One knob sets time, speed and temperature on a laboratory shaker: the user turns it to change a value and pushes it to choose. Heights are in mm above the panel's sheet, which carries 0.3 mm of film.
- Encoder shaft: 6 mm diameter, ending at 9.5. Its flat lies 1.5 from the axis, from 2.5 up to the end.
- Detent torque 10 N mm, 20 detents a turn.
- Push: 5 N over 0.5 mm; the knob must not touch the film.
- The shaft comes through a 9 mm hole in the panel, which the knob should cover.
- Neighbours: the chamber's wall stands 27 mm up the slope from the shaft axis, and the edge of the start key's area is 22 mm away.
- Gloved hands; wiped with 70% ethanol.
- Yearly need: 600.

A gloved hand needs a rim it can hold, and the wall behind limits how large that can be. At 30 mm diameter the knob leaves 12 mm for a finger. The detent then takes 10 / 15 = 0.67 N at the rim, so the rim can be smooth and easy to wipe.

It is turned from aluminium bar and anodised, which suits 600 a year without a mould. Both edges have 0.5 mm chamfers.

The bore is blind, so nothing runs down the shaft from above. It is 6.1 mm wide and 8.2 mm deep. With the knob's underside 1.5 mm above the sheet, the shaft reaches 8 mm into it. That leaves 1.2 mm over the film, and 0.7 mm when the knob is pushed.

An M4 set-screw hole enters 4.5 mm above the underside, at the middle of the shaft's flat. The screw takes up the bore's slack and carries the torque.

The model, in build123d:

```python
"""Knob. z = 0 is its underside, 1.5 mm above the panel's sheet."""

from build123d import *

UP = (Align.CENTER, Align.CENTER, Align.MIN)
CUT = Mode.SUBTRACT
EDGE = 0.5
KNOB_D = 30
KNOB_H = 11.5
KNOB_BORE = 6.1
KNOB_DEEP = 8.2
KNOB_SCREW_Z = 4.5


def drilled(d, deep, on=Location()):
    """A blind hole up from z = 0, ending in the drill's point."""
    with Locations(on):
        Cylinder(d / 2, deep, align=UP, mode=CUT)
    with Locations(on * Pos(0, 0, deep)):
        Cone(d / 2, 0, 0.3 * d, align=UP, mode=CUT)


def set_screw_hole(z, d=4):
    with Locations(Pos(0, 0, z) * Rot(0, 90, 0)):
        Cylinder(d / 2, 20, align=UP, mode=CUT)


with BuildPart() as knob:
    Cylinder(KNOB_D / 2, KNOB_H, align=UP)
    chamfer(knob.edges().filter_by(GeomType.CIRCLE), EDGE)
    drilled(KNOB_BORE, KNOB_DEEP)
    set_screw_hole(KNOB_SCREW_Z)

result = knob.part
```
